In a 96-channel pipetting head, each disposable tip has its own plunger. Design the gripper that takes hold of one plunger and moves it. Each machine has 96, so 14,400 a year.

Datum: underside of the 6 mm plate that drives them all, tapped M1.6 x 0.35 on a 9 mm grid.

- The plunger's head is 1.3 mm in diameter, with a cone above and below, on a 0.9 mm stem. Its middle lies 42.1 mm down, and the stem ends 0.9 mm above that.
- A sleeve, bore 2.05 mm, slides on the gripper. A spring pushes it down with 1.05 N to lock; its lower end then lies 40.15 mm down. Lifted 5.2 mm, it must let the plunger go.
- On its way down to the plunger, the gripper passes through a 2.9 mm bore.

The plunger drags with 0.6 N both ways and must have no play.

It has to be a spring and a screw at once, only 2 mm thick. Stainless 17-4PH does both. At 14,400 a year the blank is cold headed with its thicker nose, then threaded, bored, ground and slit.

Two crossed slits, 22 mm long, make four slender jaws that open easily. Their bore is 1.1 mm, 0.2 mm under the plunger's head, with a 2.2 mm mouth to lead it in. A notch 0.4 mm high takes the head, and both its edges bear on the head's cones, which removes the play.

The nose is 2.7 mm, so it passes the 2.9 mm bore. Behind it a 15 degree cone lets the sleeve wedge the jaws shut. I estimate 2 N of hold, against 0.6 N of drag; this needs testing.

A 1.8 mm waist lets the jaws open inside the lifted sleeve. A shoulder under the thread sets the height, and a 0.4 mm slot in the top takes a driver.

The model, in FreeCAD:

```python
"""Plunger chuck. Its four jaws are 0.2 closer than the plunger's head, and both edges of their notch bear on the head's cones. Unlocked, they slip off
with 0.15 N, less than the plunger's drag; wedged by the sleeve, they hold 2 N without play. A driver in its slot draws it up to its shoulder.
The nose's lower end lies on z = 0, and z points up; the brief's datum, the plate's underside, is at the shoulder, z = 43.4."""

import FreeCAD as App
import Part
from FreeCAD import Vector

SPACER_H = 9
HEAD_Z = 150
NOSE_T = 8
PLATE_T = 6
CLIP_T = 0.7
LOCK_STROKE = 7.5
FLANGE_T = 1
STAGE_H = 2 * PLATE_T + SPACER_H
LOCK_Z = HEAD_Z + NOSE_T + FLANGE_T
METER_Z = LOCK_Z + STAGE_H + LOCK_STROKE + CLIP_T
KNOB_DEPTH = 3.9
CHUCK_D = 2
CHUCK_NOSE = 2.7
CHUCK_CONE = (2.2, 3.5)
CHUCK_THREAD = 1.6
CHUCK_NECK = (1.2, 0.6)
CHUCK_SLOT = (0.4, 0.7)
WAIST_D, WAIST_Z = 1.8, (3.9, 13)  # room for the jaws to open inside the lifted sleeve
JAW_L, SLIT, JAW_BORE, JAW_MOUTH, JAW_DEPTH, NOTCH_GAP, NOTCH_W, NOTCH_Z = 22, 0.5, 1.1, 2.2, 2.6, 1.1, 0.4, 1.3
CHUCK_Z = HEAD_Z - KNOB_DEPTH - NOTCH_Z
CHUCK_L = METER_Z + PLATE_T - CHUCK_Z


def turned(*outline):
    """A round piece from its half section, as (diameter, z)."""
    points = [Vector(d / 2, 0, z) for d, z in outline]
    face = Part.Face(Part.makePolygon(points + points[:1]))
    return face.revolve(Vector(0, 0, 0), Vector(0, 0, 1), 360)


def centred_box(x, y, height, z):
    return Part.makeBox(x, y, height, Vector(-x / 2, -y / 2, z))


(neck, neck_l), (slot, slot_depth) = CHUCK_NECK, CHUCK_SLOT
shoulder = CHUCK_L - PLATE_T
chuck = turned(
    (CHUCK_NOSE, 0),
    (CHUCK_NOSE, CHUCK_CONE[0]),
    (CHUCK_D, CHUCK_CONE[1]),
    (WAIST_D, WAIST_Z[0]),
    (WAIST_D, WAIST_Z[1]),
    (CHUCK_D, WAIST_Z[1] + 0.4),
    (CHUCK_D, shoulder),
    (neck, shoulder),
    (neck, shoulder + neck_l),
    (CHUCK_THREAD, shoulder + neck_l),
    (CHUCK_THREAD, CHUCK_L),
    (0, CHUCK_L),
    (0, JAW_DEPTH + 0.25),
    (JAW_BORE, JAW_DEPTH),
    (JAW_BORE, (JAW_MOUTH - JAW_BORE) / 2),
    (JAW_MOUTH, 0),
)
for width, height, z in ((SLIT, JAW_L, 0), (NOTCH_GAP, NOTCH_W, NOTCH_Z - NOTCH_W / 2)):
    chuck = chuck.cut(centred_box(width, 2 * CHUCK_D, height, z))
    chuck = chuck.cut(centred_box(2 * CHUCK_D, width, height, z))
chuck = chuck.cut(centred_box(slot, CHUCK_D, slot_depth, CHUCK_L - slot_depth))

result = chuck.removeSplitter()
Part.show(result)
```
